Above the hub of a small quadcopter, this plate joins the tops of four M3 threaded posts, 5.5 mm across flats, which stand 31.8 mm from the centre on the x and y axes. It also carries a radio receiver or small board of up to 20 g on four M3 holes 21.6 mm from the centre on the same axes, through landings of 3 g. It may weigh 3 g, has to come off with a cross-head screwdriver whenever the electronics are changed, and is made 300 times a year.

The board's load is only 0.02 × 9.81 × 3 = 0.6 N, so the 3 g limit shapes this plate. It is milled from 1.5 mm PA6-GF30 sheet and weighs about 2 g.

All eight holes lie on two crossing lines, so the plate is a diamond with its corners on the posts. Lugs of 4.5 mm radius leave about 3 mm of nylon outside each 3.2 mm screw hole. The sides are hollowed to 23 mm from the centre, and four windows leave spokes and edge strips 2.2 mm wide. The spokes widen to 7 mm round the board's holes and meet in a solid disc 16 mm across.

The slender spokes have a cost: I estimate that a hand pressing on the middle with about 20 N brings them near their limit, which is to be tested.

The part in CadQuery (millimetres):

```python
"""Top plate."""

import math
import cadquery as cq

SHEET = 1.5                 # thickness of the sheet that the plate is milled from
M3_HOLE = 3.2
NOOK_R = 1.5
SWEEP_R = 4
BOSS_R = 3.5                # round a hole in a spoke
BOARD_PITCH = 45            # flight controller pattern 45 x 45, M3; the posts use it too
SMALL_BOARD_PITCH = 30.5    # flight controller pattern 30.5 x 30.5, M3
BOARD_R = BOARD_PITCH / math.sqrt(2)
SMALL_BOARD_R = SMALL_BOARD_PITCH / math.sqrt(2)
TOP_WAIST, TOP_SIDE_R = 23, 60
LUG_R = 4.5
TOP_WEB_W = 2.2
TOP_HUB_R = 8
TOP_WINDOW_REACH, TOP_TIP_R = 28.5, 3


def polar(length, angle, start=(0, 0)):
    """The point at that length and angle from start."""
    return start[0] + length * math.cos(math.radians(angle)), start[1] + length * math.sin(math.radians(angle))


def from_axis(edge):
    """The distance of an upright edge from the plate's axis."""
    return math.hypot(edge.Center().x, edge.Center().y)


def beside_spoke(edge):
    """Whether an upright edge of the window lies on the side of a spoke."""
    return min(edge.Center().x, edge.Center().y) < TOP_WEB_W


def top_window():
    """One of the four openings between the top plate's spokes."""
    side = cq.Workplane("XY").moveTo(*polar(TOP_WAIST + TOP_SIDE_R, 45)).circle(TOP_SIDE_R + TOP_WEB_W).extrude(SHEET)
    bosses = cq.Workplane("XY").polarArray(SMALL_BOARD_R, 0, 360, 4).circle(BOSS_R).extrude(SHEET)
    window = (
        cq.Workplane("XY")
        .moveTo(TOP_WEB_W / 2, TOP_WEB_W / 2)
        .rect(BOARD_R, BOARD_R, centered=False)
        .extrude(SHEET)
        .cut(side)
        .intersect(cq.Workplane("XY").circle(TOP_WINDOW_REACH).extrude(SHEET))
        .cut(cq.Workplane("XY").circle(TOP_HUB_R).extrude(SHEET))
        .cut(bosses)
    )
    window = window.edges("|Z").filter(lambda e: from_axis(e) < TOP_HUB_R + 0.1).fillet(SWEEP_R)
    window = (
        window.edges("|Z")
        .filter(lambda e: from_axis(e) > TOP_WINDOW_REACH - 0.1 and not beside_spoke(e))
        .fillet(TOP_TIP_R)
    )
    return (
        window.edges("|Z")
        .filter(lambda e: from_axis(e) > SMALL_BOARD_R - BOSS_R and beside_spoke(e))
        .fillet(NOOK_R)
    )


# the hollow sides meet in a point on each axis
side_centre = (TOP_WAIST + TOP_SIDE_R) / math.sqrt(2)
point_r = side_centre - math.sqrt(TOP_SIDE_R**2 - side_centre**2)

plate = (
    cq.Workplane("XY")
    .moveTo(point_r, 0)
    .threePointArc(polar(TOP_WAIST, 45), (0, point_r))
    .threePointArc(polar(TOP_WAIST, 135), (-point_r, 0))
    .threePointArc(polar(TOP_WAIST, 225), (0, -point_r))
    .threePointArc(polar(TOP_WAIST, 315), (point_r, 0))
    .close()
    .extrude(SHEET)
    .edges("|Z")
    .fillet(LUG_R)
)

window = top_window()
for angle in (0, 90, 180, 270):
    plate = plate.cut(window.rotate((0, 0, 0), (0, 0, 1), angle))

for radius in (BOARD_R, SMALL_BOARD_R):  # the posts, and a small board or receiver
    plate = (
        plate.faces(">Z")
        .workplane(origin=(0, 0, SHEET))
        .polarArray(radius, 0, 360, 4)
        .hole(M3_HOLE)
    )

result = plate
```
